- Foot of a welding arm: carries its vertical first axis and takes in its cables. 400 a year.
- Datum: axis at x = y = 0, floor at z = 0.
- Floor: M16 anchors at (±167.5, ±187.5); 12 mm dowels at (−167.5, 150) and (167.5, −150).
- Gearbox output: face at z = 90, 176 mm across, nine M12 from below on 140 mm from 20°, 10 mm pin at radius 70 and 200°.
- Turning parts above: underside at z = 163; inside radius 135, down to z = 98.
- Cable sleeve from below: 72 mm pilot, four M5 on 90 mm.
- Connector plate: upright at x = −338, 218 mm wide, z 14 to 157, twelve M5.
- Hatch in the roof at x = −296, 60 × 152 mm, ten M4.
- M20 stop screw, upright at x = −237.
- Setting pin for the axis's zero: 8 mm, down through the turning part at radius 200 and 62°.
- Cable frame: 147 × 58 mm, on the wall between connector box and barrel at x = −222, centred at z = 57; four M5 at y = ±65, z = 41 and 73.
- Earth screw: M5 on the same wall, at y = 78, z = 112.
- Loads: 2.7 kN down, 4,000 N m tilting, 1,920 N m about the axis.

Tilting is the main load: 4,000 N m over anchors 335 mm apart is 6 kN on each of two. The arm turns, and toward a corner one anchor takes 4,000 × √(1/0.67² + 1/0.75²) = 8,000 N. That is light for M16, so stiffness matters more than strength. Ductile iron suits it, and at 400 a year a cored sand casting gives barrel, deck and connector box in one piece.

The barrel is 440 mm across with a 12 mm wall, and its top at z = 160 leaves 3 mm under the turning part. A 12 mm deck closes it. Round the gearbox the deck thickens to 24 mm under the nine screws, and four ribs below tie that boss to the wall. At 40 kN a screw, friction holds 9 × 40 × 0.12 × 70 = 3,000 N m against 1,920.

The stop screw gets a boss 34 mm thick, for its thread takes the blow. Four 8 mm holes drain the trough round the gearbox. The foot, the seats for gearbox and sleeve, the connector face and the hatch seat are milled; most of the rest stays as cast.

The model, in build123d:

```python
"""Base."""

import functools
import math
from typing import NamedTuple
from build123d import *

DRAFT = 1.5
STOCK = 3  # on cast faces that are machined
LEAD_IN = 0.8
DRILL_POINT = 118
GASKET_GAP = 0.8
METRIC = {3: (0.5, 3.4, 6.5, 5.5, 2.5), 4: (0.7, 4.5, 8, 7, 3), 5: (0.8, 5.5, 10, 8.5, 4), 6: (1, 6.6, 11, 10, 5),
          8: (1.25, 9, 15, 13, 6), 10: (1.5, 11, 18, 16, 8), 12: (1.75, 13.5, 20, 18, 10), 20: (2.5, 22, 33, 30, 17)}
ZERO_PIN = 8  # each axis has a pair of reamed holes that take one setting pin when it stands at its zero


def front(x, y=0, z=0):
    """A plane that looks toward +x; it is drawn on in y and z."""
    return Plane((x, y, z), (0, 1, 0), (1, 0, 0))


def rear(x, y=0, z=0):
    return Plane((x, y, z), (0, 1, 0), (-1, 0, 0))


def above(z, x=0, y=0):
    return Plane((x, y, z), (1, 0, 0), (0, 0, 1))


def below(z, x=0, y=0):
    return Plane((x, y, z), (1, 0, 0), (0, 0, -1))


def polar(radius, angle, centre=(0, 0)):
    return centre[0] + radius * math.cos(math.radians(angle)), centre[1] + radius * math.sin(math.radians(angle))


def ring(count, circle, start=0):
    return [polar(circle / 2, start + 360 * k / count) for k in range(count)]


def grid(us, vs):
    return [(u, v) for u in us for v in vs]


def rounded(*corners):
    """The outline of a polygon whose corners (u, v, radius) are filleted."""
    circles = []
    for k, (u, v, radius) in enumerate(corners):
        here = Vector(u, v)
        back, on = ((Vector(*corners[i % len(corners)][:2]) - here).normalized() for i in (k - 1, k + 1))
        centre = here + (back + on) * (radius / abs(back.cross(on).Z))
        circles.append((centre.X, centre.Y, math.copysign(radius, on.cross(back).Z)))
    return circles


def block(u0, u1, v0, v1, radius):
    return rounded((u0, v0, radius), (u1, v0, radius), (u1, v1, radius), (u0, v1, radius))


def inset(outline, by):
    return [(u, v, radius - by) for u, v, radius in outline]


def sketch(outline, plane=Plane.XY):
    """The face inside an outline."""
    if len(outline) == 1:
        u, v, radius = outline[0]
        return plane * Face(Wire.make_circle(radius, above(0, u, v)))
    pairs = list(zip(outline, outline[1:] + outline[:1]))
    normals = [math.degrees(math.atan2(b[1] - a[1], b[0] - a[0]) - math.acos((a[2] - b[2]) / math.dist(a[:2], b[:2]))) for a, b in pairs]
    edges = []
    for k, (a, b) in enumerate(pairs):
        come, go = normals[k - 1], normals[k]
        sweep = (go - come) % 360 if a[2] > 0 else -((come - go) % 360)
        if a[2]:
            edges.append(Edge.make_three_point_arc(*(polar(a[2], come + sweep * f, a) for f in (0, 0.5, 1))))
        edges.append(Edge.make_line(polar(a[2], go, a), polar(b[2], go, b)))
    return plane * Face(Wire(edges))


def half_section(points):
    """A turned piece's section, from (radius, z) points; a third number chamfers that corner."""
    path = []
    for k, (radius, z, *chamfered) in enumerate(points):
        here = Vector(radius, 0, z)
        ways = [(Vector(points[i % len(points)][0], 0, points[i % len(points)][1]) - here).normalized() for i in (k - 1, k + 1)]
        path += [here + way * chamfered[0] for way in ways] if chamfered else [here]
    return Face(Wire.make_polygon(path))


def turned(points, plane=Plane.XY):
    return plane * Solid.revolve(half_section(points), 360, Axis.Z)


def drafted(outline, plane, depth, edge=0, draft=DRAFT):
    """A cast block that narrows from the plane over its depth, and ends in a rounded edge."""
    with BuildPart() as lump:
        top = plane.offset(depth)
        loft([sketch(outline, plane), sketch(inset(outline, lean(abs(depth), draft)), top)], ruled=True)
        if edge:
            fillet(lump.faces().sort_by(Axis(plane.origin, plane.z_dir * depth))[-1].edges(), edge)
    return lump.part


def lean(depth, draft=DRAFT):
    return depth * math.tan(math.radians(draft))


def pillow(outline, plane, up, down, edge=0, draft=DRAFT):
    """A cast block across the parting, drafted both ways."""
    return drafted(outline, plane, up, edge, draft) + drafted(outline, plane, -down, edge, draft)


class Flat(NamedTuple):
    plane: Plane
    outline: list
    over: float = 2 * STOCK

    def solid(self):
        return Solid.extrude(sketch(self.outline, self.plane), self.plane.z_dir * self.over)


class Bore(NamedTuple):
    plane: Plane
    d: float
    depth: float
    lead: float = 0  # chamfer at the mouth: such a bore is a seat, held to H7
    over: float = 0

    def solid(self):
        r = self.d / 2
        mouth = [(r, -self.lead), (r + self.lead, 0)] if self.lead else []
        top = [(r + self.lead, self.over)] if self.over or not self.lead else []
        return turned([(0, -self.depth), (r, -self.depth), *mouth, *top, (0, self.over)], self.plane)


class Hole(NamedTuple):
    plane: Plane
    d: float  # drill or reamer
    depth: float  # at full diameter
    tap: float = 0
    thread: float = 0  # its depth
    pitch: float = 0
    reamed: bool = False
    sunk: float = 0  # diameter of the counterbore or spot face above the plane
    over: float = 0
    through: bool = False
    chamfer: float = 0  # at the mouth

    def solid(self):
        r, lift = self.d / 2, self.over or 1
        point = 0 if self.through else r / math.tan(math.radians(DRILL_POINT / 2))
        steps = [(0, -self.depth - point), (r, -self.depth)]
        if self.tap:
            steps = steps[:1] + [(self.tap / 2, -self.depth)] if self.through else steps + [(r, -self.thread), (self.tap / 2, -self.thread)]
            r = self.tap / 2
        top = [(r, 0), (self.sunk / 2, 0), (self.sunk / 2, lift)] if self.sunk else [(r, lift)]
        if self.chamfer:
            top = [(r, -self.chamfer), (r + self.chamfer, 0), (r + self.chamfer, lift)]
        return turned([*steps, *top, (0, lift)], self.plane)


def spot(plane, u, v, sunk=0):
    return Plane(plane.from_local_coords((u, v, -sunk)), plane.x_dir, plane.z_dir)


def tapped(plane, size, thread, through=False, pitch=0, over=0):
    pitch = pitch or METRIC[size][0]
    return Hole(plane, round(size - pitch, 2), thread if through else round(thread + 3 * pitch), size, thread, pitch, over=over, through=through)


def machine(features):
    """Takes the features out of the piece that is being built."""
    for kind in (Flat, Bore, Hole):
        if tools := [f.solid() for f in features if isinstance(f, kind)]:
            add(tools, mode=Mode.SUBTRACT)


class Screws(NamedTuple):
    """A pattern of screws: their heads bear on the seat, and their thread begins a grip below it."""
    size: int
    length: int
    grip: float
    seat: Plane
    spots: list
    standard: str = "ISO4762"

    def on(self, place):
        return self._replace(seat=Plane(place * Location(self.seat)))

    def places(self):
        return [Location(spot(self.seat, *s)) for s in self.spots]

    def clear(self, sunk=0, d=0):
        return [Hole(spot(self.seat, *s), d or METRIC[self.size][1], self.grip + 1, sunk=METRIC[self.size][2] * bool(sunk), over=sunk, through=True) for s in self.spots]

    def threads(self, through=0):
        depth = through or math.ceil(self.length - self.grip + 1.5 * METRIC[self.size][0])
        return [tapped(spot(self.seat, *s, self.grip), self.size, depth, bool(through)) for s in self.spots]


class Dowel(NamedTuple):
    """A pin that stands half in each of two pieces; the plane is their joint."""
    d: int
    length: int
    plane: Plane

    def on(self, place):
        return self._replace(plane=Plane(place * Location(self.plane)))

    def places(self):
        return [Location(self.plane.offset(-self.length / 2))]

    def hole(self, side):
        return Hole(Plane(self.plane.origin, self.plane.x_dir, self.plane.z_dir * -side), self.d, self.length / 2 + 2, reamed=True)


class Reducer(NamedTuple):
    """Its output face lies on z = 0 and its input points to +z."""
    name: str
    ratio: float
    flange: float
    flange_from: float
    flange_to: float
    body: float
    length: float
    output: float
    hollow: float
    input: float
    input_from: float
    input_to: float
    case_screws: Screws
    output_screws: Screws
    grams: float


J1_REDUCER = Reducer("hollow cycloidal reducer 100C, 36.75:1, with input hub", 36.75, 250, 22, 47, 210, 73, 176, 68, 88, 40, 98,
                     Screws(10, 40, 25, below(22), ring(14, 232, 12)), Screws(12, 45, 24, below(-24), ring(9, 140, 20)), 19500)
PILOT_DEPTH = 4  # of the recess that centres a reducer's output
O_RING, O_RING_LEAD, O_RING_RECESS = 2, 2.6, 1.5  # cord, and the chamfer or the recess that it is squeezed into
J1_FACE_RING = 95
FOOT = block(-195, 195, -212, 212, 22)
FOOT_HEIGHT, BASE_PARTING, BASE_HEIGHT, BASE_RADIUS, BASE_WALL = 25, 14, 160, 220, 12
ANCHORS, ANCHOR_HOLE, ANCHOR_SEAT = grid((-167.5, 167.5), (-187.5, 187.5)), 18, 34  # for M16 anchors
FLOOR_DOWELS = [Dowel(12, 24, above(0, side * 167.5, -side * 150)) for side in (-1, 1)]  # pins in the floor plate find the robot's place again
BOX_END, BOX_WIDTH, BOX_HEIGHT, BOX_WALL = -338, 222, 157, 13
BASE_LUG, BASE_LUG_HEIGHT = block(200, 238, -28, 28, 10), 76
DECK_FROM, DECK_TO, DECK_BOSS, DECK_RIB, DECK_RIB_FROM = 73, 85, 204, 12, 34
J1_FACE = 90
J1_SEAT = Pos(0, 0, J1_FACE)
DECK_UNDER = J1_FACE - J1_REDUCER.output_screws.grip
J1_DOWEL = Dowel(10, 20, above(0, 70)).on(J1_SEAT * Rot(0, 0, 200))
SLEEVE_PILOT = 72
SLEEVE_FLANGE_HEIGHT = 6
SLEEVE_SCREWS = Screws(5, 16, SLEEVE_FLANGE_HEIGHT, below(DECK_UNDER - SLEEVE_FLANGE_HEIGHT), ring(4, 90, 45))
J1_ZERO_ANGLE, DISC_CIRCLE = 62, 400
STOP_SCREW, STOP_BOSS, STOP_BOSS_THICK = Screws(20, 30, 0, above(BOX_HEIGHT, -237), [(0, 0)]), block(-263, -205, -26, 26, 12), 34
BOX_FLOOR, BOX_BACK = BASE_PARTING + BOX_WALL, -BASE_RADIUS - 2


def box_back(y, z):
    """The drafted wall between the connector box and the barrel."""
    return Plane(Pos(BOX_BACK, y, BOX_FLOOR) * Rot(0, -1.1, 0) * Location(rear(0, 0, z - BOX_FLOOR)))


ENTRY_THICK = 17
BASE_ENTRY_Z = 57
BASE_ENTRY_SCREWS = Screws(5, 25, ENTRY_THICK, above(ENTRY_THICK), grid((-65, 65), (-16, 16)))
BASE_ENTRY, TUNNEL_HALF, TUNNEL_FROM, TUNNEL_TO = box_back(0, BASE_ENTRY_Z), 56, 34, DECK_FROM + 1
EARTH_LUG_THICK, EARTH_WASHER = 1, (5.3, 10, 0.6)  # the serrated washer's bore, outside and thickness, pressed flat


def earth_screw(seat, length=10):
    """It holds a lug and its serrated washer on a spot that is masked from the paint."""
    return Screws(5, length, EARTH_LUG_THICK + EARTH_WASHER[2], seat.offset(EARTH_LUG_THICK + EARTH_WASHER[2]), [(0, 0)])


EARTH_SEAT = box_back(78, 112)
PANEL_THICK = 4
PANEL = front(BOX_END - GASKET_GAP - PANEL_THICK)
PANEL_SIDES, PANEL_EDGES, PANEL_PITCH, PANEL_MIDDLE = 102, 64.5, 51, 85.5  # screws stand all round, so that the plate can't bow off its gasket
PANEL_ROW = (-PANEL_PITCH, 0, PANEL_PITCH)
PANEL_SCREWS = Screws(5, 16, PANEL_THICK + GASKET_GAP, rear(PANEL.origin.X, 0, PANEL_MIDDLE), grid((-PANEL_SIDES, PANEL_SIDES), PANEL_ROW) + grid(PANEL_ROW, [PANEL_EDGES]))
PANEL_TOP_SCREWS = PANEL_SCREWS._replace(spots=grid(PANEL_ROW, [-PANEL_EDGES]))
HATCH_X, HATCH_FACE, HATCH_THICK = -296, BOX_HEIGHT + 0.5, 3
HATCH = block(HATCH_X - 30, HATCH_X + 30, -76, 76, 8)
HATCH_LID = block(HATCH_X - 42, HATCH_X + 42, -88, 88, 8)
HATCH_SCREWS = Screws(4, 10, HATCH_THICK + GASKET_GAP, above(HATCH_FACE + GASKET_GAP + HATCH_THICK, HATCH_X), grid((-36, 36), (-72, -24, 24, 72)) + grid([0], (-82, 82)), "ISO7380")


def cast(body, cores=()):
    """Adds a casting to the piece that is being built."""
    add(body)
    if cores:
        add(list(cores), mode=Mode.SUBTRACT)


def blend(lumps, radius):
    """Adds lumps to the casting that is being built, with a fillet round their roots."""
    add(lumps)
    fillet(edges(Select.NEW), radius)


def ring_recess(plane, bore):
    """An O-ring lies against its wall, and keeps the grease from the screws round it."""
    return Bore(plane, bore + 2 * O_RING, O_RING_RECESS)


@functools.cache
def base_body():
    parting, barrel = above(BASE_PARTING), [(0, 0, BASE_RADIUS)]
    with BuildPart() as body:
        add(drafted(FOOT, parting, FOOT_HEIGHT - BASE_PARTING, 4))
        blend(drafted(barrel, parting, BASE_HEIGHT - BASE_PARTING, 3, 1.1), 6)
        add([drafted(outline, parting, -BASE_PARTING - STOCK) for outline in (FOOT, barrel)])
        add(drafted(block(BOX_END - STOCK - 2.5, -150, -BOX_WIDTH / 2, BOX_WIDTH / 2, 6), parting, BOX_HEIGHT - BASE_PARTING, 3, 1.1))
        add(drafted(BASE_LUG, parting, BASE_LUG_HEIGHT - BASE_PARTING, 6))
        add(drafted(inset(HATCH_LID, -0.5), above(BOX_HEIGHT - 5), BASE_HEIGHT - BOX_HEIGHT + 5))
        add(drafted([(0, 0, BASE_RADIUS - BASE_WALL - 2)], above(BASE_HEIGHT + 1), DECK_TO - BASE_HEIGHT - 1, 8, 2), mode=Mode.SUBTRACT)
        blend(drafted([(0, 0, DECK_BOSS / 2)], above(DECK_TO - 2), J1_FACE + PILOT_DEPTH - DECK_TO + 2, 3, 20), 6)
        add(drafted([(*polar(DISC_CIRCLE / 2, J1_ZERO_ANGLE), 15)], above(DECK_TO - 2), BASE_HEIGHT - DECK_TO + 1, 2))
    return body.part


@functools.cache
def base_cores():
    """The room under the deck, with its ribs, the tunnel to the connector plate, and the hatch."""
    room, half = BASE_RADIUS - BASE_WALL, BOX_WIDTH / 2 - BOX_WALL - 2
    with BuildPart() as core:
        add(pillow([(0, 0, room)], above(BASE_PARTING), DECK_FROM - BASE_PARTING, BASE_PARTING + 40, 8))
        add(drafted([(0, 0, DECK_BOSS / 2)], above(DECK_FROM + 2), DECK_UNDER - STOCK - DECK_FROM - 2, 3, 20), mode=Mode.SUBTRACT)
        rib = block(DECK_BOSS / 2 - 14, room + 10, -DECK_RIB / 2, DECK_RIB / 2, 5.5)
        add([drafted(rib, above(DECK_FROM + 2).rotated((0, 0, angle)), DECK_RIB_FROM - DECK_FROM, 3) for angle in (45, 135, 225, 315)], mode=Mode.SUBTRACT)
        add(drafted([(0, 0, SLEEVE_PILOT / 2 - 2)], above(DECK_UNDER - 10), 60))
        add(drafted(block(BOX_END - 50, BOX_BACK, -half, half, 8), above(BOX_FLOOR), BOX_HEIGHT - BOX_FLOOR - BOX_WALL, 8, 1.1))
        add(drafted(STOP_BOSS, above(BOX_HEIGHT), -STOP_BOSS_THICK, 4), mode=Mode.SUBTRACT)
        add(drafted(inset(HATCH, -0.6), above(BOX_HEIGHT - BOX_WALL - 6), 50))
        add(drafted(block(BOX_END - 52, BOX_END - STOCK - 4.5, -half - 1, half + 1, 8), above(BASE_PARTING), BOX_WALL + 4, 0, 1.1))
        add(drafted(block(-BASE_RADIUS - 30, -150, -TUNNEL_HALF, TUNNEL_HALF, 8), above(TUNNEL_FROM), TUNNEL_TO - TUNNEL_FROM, 4))
    return [core.part]


FOOT_FLAT, PANEL_FLAT = Flat(below(0), block(-230, 230, -230, 230, 5)), Flat(rear(BOX_END), block(-120, 120, -170, -5, 5), 12)
GATE_FLAT = Flat(front(237.5), block(-32, 32, 0, BASE_PARTING + 17, 0))
DRAINS = [Hole(above(DECK_TO, *at), 8, DECK_TO - DECK_FROM + 1, through=True) for at in ring(4, 300)]  # they also take the milling fixture's screws
BASE_CUTS = [
    FOOT_FLAT, PANEL_FLAT, GATE_FLAT, *DRAINS,
    Flat(below(DECK_UNDER), [(0, 0, DECK_BOSS / 2 - 16)]),
    Bore(above(J1_FACE + PILOT_DEPTH), J1_REDUCER.output, PILOT_DEPTH, LEAD_IN, 2),
    ring_recess(above(J1_FACE), J1_FACE_RING), Bore(below(DECK_UNDER), SLEEVE_PILOT, J1_FACE - DECK_UNDER + 1, O_RING_LEAD),
    *STOP_SCREW.threads(STOP_BOSS_THICK + 1), *earth_screw(EARTH_SEAT).threads(), *BASE_ENTRY_SCREWS.on(Location(BASE_ENTRY)).threads(), *[pin.hole(1) for pin in FLOOR_DOWELS],
    Hole(above(BASE_HEIGHT - 1, *polar(DISC_CIRCLE / 2, J1_ZERO_ANGLE)), ZERO_PIN, 14, reamed=True),
    *[Hole(above(FOOT_HEIGHT - 2, *at), ANCHOR_HOLE, FOOT_HEIGHT, sunk=ANCHOR_SEAT, over=3, through=True) for at in ANCHORS],
    *J1_REDUCER.output_screws.on(J1_SEAT).clear(), J1_DOWEL.hole(-1), *SLEEVE_SCREWS.threads(), *PANEL_SCREWS.threads(), *PANEL_TOP_SCREWS.threads(13),
    Flat(above(HATCH_FACE), inset(HATCH_LID, -5)), *HATCH_SCREWS.threads()]


def steps(rounds, first=0, last=0):
    """A shaft's outside along those lengths, with a chamfer at its first or last corner."""
    start, *corners, end = [(d / 2, z) for d, *span in rounds for z in span]
    return [(*start, first) if first else start, *corners, (*end, last) if last else end]


with BuildPart() as base:
    cast(base_body(), base_cores())
    machine(BASE_CUTS)

result = base.part
```
